This part holds the fixed piston in each pole of an SF6 circuit breaker, and takes current from the puffer cylinder sliding over it. Heights start at the plate below.

- Plate: bore 160 mm, six M10 on 200.
- Piston: M122 x 1.5, seated at 527; pilot 118 down to 505.
- Cylinder: bore 134, lower edge at 485, or 365 when open. Contact bands 12 x 1.5 from 494 and 511.
- Rod 40 in a guide ring 43 x 15 from 355; its pin, head 22, enters at 315.
- Relief spring, 110 outside, of 9 mm wire, stands at 375; its plate, 117.6 across, drops from 503 to 497.
- Gas must pass the spring's seat, and out to the housing, through at least 1520 mm².
- 3150 A; 40 kA for 3 s; 6.4 kN down from the piston.
- Housing bore 248; 900 a year.

At 900 a year a pattern pays, so I sand-cast this tapered hollow post in A356 with one core, then turn its foot and head.

The smallest section below the bands, beside the upper 50 mm windows, has 3600 mm²: 0.9 A/mm² in service, 11 at 40 kA. Thrust makes 6400/1690 = 3.8 MPa behind the upper band, at the thread's relief. The foot and the bands' grooves are silvered.

- **Foot:** 224 x 15 mm takes the six screws; a 4 mm spigot centres it in the plate.
- **Head:** 133 mm across at the bands, 0.5 from the cylinder. The casting widens only below 355, 10 mm under the open cylinder's edge.
- **Web:** 25 mm thick, so 4.9 mm stays on each side of the guide ring's groove. It carries the spring, which leaves about 2180 mm² of its eight 19 mm holes open.
- **Ledge:** the 118 bore ends at 497 and stops the relief plate.
- **Windows:** two pairs of 50 mm let gas out; a 30 mm pair admits the rod's pin.

CAD program (FreeCAD, mm):

```python
"""Lower support. A cored casting with gas windows, turned and silvered at foot and head; it takes the current from the contact bands to the middle plate."""

import math
import FreeCAD as App
import Part
from FreeCAD import Vector


def polar(radius, angle):
    return (radius * math.cos(math.radians(angle)), radius * math.sin(math.radians(angle)))


def bolt_circle(diameter, count):
    return [polar(diameter / 2, 360 * k / count) for k in range(count)]


MID_PLATE_BORE = 160
PILOT = 4
EYE_H = 315
WEB_H = 375
PISTON_H = 527
GUIDE_LENGTH = 15
GUIDE_D = 43
LOWER_GUIDE_H = 355
WEB_T = 25
ROD_D = 40
LOWER_SUPPORT_D, LOWER_SUPPORT_T, SUPPORT_BORE, WEB_PORTS, WEB_PORT_D = 224, 15, 112, bolt_circle(76, 8), 19
SUPPORT_WINDOWS = ((70, 50), (150, 50), (EYE_H, 30))  # height and diameter; the last is the way in for the rod pin
LOWER_SUPPORT_SCREWS = bolt_circle(200, 6)
PISTON_SPIGOT = 14
PISTON_THREAD = 122
PISTON_THREAD_PITCH = 1.5
PISTON_PILOT = 22
PISTON_PILOT_D = 118
BAND_WIDTH = 12
BAND_T = 1.5
CONTACT_BANDS = (494, 511)
CYLINDER_BORE = 134
VALVE_T = 2
VALVE_LIFT = 6
RELIEF_H = PISTON_H - PISTON_PILOT - VALVE_T
CLEARANCE = {4: 4.5, 5: 5.5, 6: 6.6, 8: 9, 10: 11, 12: 13.5, 16: 17.5}  # ISO 273, medium
PLAY = 0.06


def half_section(*corners):
    """The outline (radius, z) of a piece that is round about z, with corners (radius, z, rounding) where one is rounded."""
    spots, turns = [Vector(c[0], 0, c[1]) for c in corners], []
    for k, corner in enumerate(corners):
        here = spots[k]
        if len(corner) == 2:
            turns.append([here])
            continue
        back, ahead = (spots[k - 1] - here).normalize(), (spots[(k + 1) % len(spots)] - here).normalize()
        half, radius = back.getAngle(ahead) / 2, corner[2]
        reach = radius / math.tan(half)
        middle = (back + ahead).normalize() * (radius / math.sin(half) - radius)
        turns.append([here + back * reach, here + middle, here + ahead * reach])
    edges = []
    for k, turn in enumerate(turns):
        edges.append(Part.LineSegment(turns[k - 1][-1], turn[0]).toShape())
        if len(turn) == 3:
            edges.append(Part.Arc(*turn).toShape())
    return Part.Face(Part.Wire(edges))


def band_groove(low):
    bottom, top = low - 0.1, low + BAND_WIDTH + 0.1
    return [(head, bottom), (CYLINDER_BORE / 2 - BAND_T, bottom), (CYLINDER_BORE / 2 - BAND_T, top), (head, top)]


rim, spigot, lip, head = LOWER_SUPPORT_D / 2, (MID_PLATE_BORE - PLAY) / 2, (ROD_D + 1) / 2, (CYLINDER_BORE - 1) / 2
thread, thread_end = PISTON_THREAD / 2, PISTON_H - PISTON_SPIGOT - 1
relief = thread_end + 2 * PISTON_THREAD_PITCH
ledge = RELIEF_H - VALVE_LIFT  # its ledge ends the relief plate's lift
guide_low, guide_high = LOWER_GUIDE_H - 0.1, LOWER_GUIDE_H + GUIDE_LENGTH + 0.1

SUPPORT_OUTSIDE = [(82, LOWER_SUPPORT_T, 6), (78.5, 200, 60), (73, 280, 60), (72, 335)]  # as cast
SUPPORT_INSIDE = [(60, WEB_H - WEB_T, 6), (62, 280, 60), (69, 200, 60)]
SUPPORT_HEAD = [(66, 355), (66, CONTACT_BANDS[0] - 8), (head, CONTACT_BANDS[0] - 6)]  # turned
for low in CONTACT_BANDS:
    SUPPORT_HEAD += band_groove(low)
SUPPORT_HEAD.append((head, PISTON_H))

foot = [(71, -PILOT), (spigot - 1, -PILOT), (spigot, 1 - PILOT), (spigot, 0), (rim, 0), (rim, LOWER_SUPPORT_T)]
room = [
    (thread + 0.25, PISTON_H), (thread, PISTON_H - 0.25),
    (thread, relief), (thread + 0.25, relief), (thread + 0.25, thread_end),
    (PISTON_PILOT_D / 2, thread_end), (PISTON_PILOT_D / 2, ledge),
    (SUPPORT_BORE / 2, ledge), (SUPPORT_BORE / 2, WEB_H),
    (lip, WEB_H), (lip, guide_high), (GUIDE_D / 2, guide_high), (GUIDE_D / 2, guide_low), (lip, guide_low), (lip, WEB_H - WEB_T),
]
profile = half_section(*foot, *SUPPORT_OUTSIDE, *SUPPORT_HEAD, *room, *SUPPORT_INSIDE)
support = profile.revolve(Vector(0, 0, 0), Vector(0, 0, 1), 360)

holes = [Part.makeCylinder(CLEARANCE[10] / 2, LOWER_SUPPORT_T, Vector(x, y, 0)) for x, y in LOWER_SUPPORT_SCREWS]
holes += [Part.makeCylinder(WEB_PORT_D / 2, WEB_T, Vector(x, y, WEB_H - WEB_T)) for x, y in WEB_PORTS]
for height, diameter in SUPPORT_WINDOWS:
    holes.append(Part.makeCylinder(diameter / 2, 2 * rim, Vector(0, -rim, height), Vector(0, 1, 0)))

result = support.cut(holes)
Part.show(result)
```
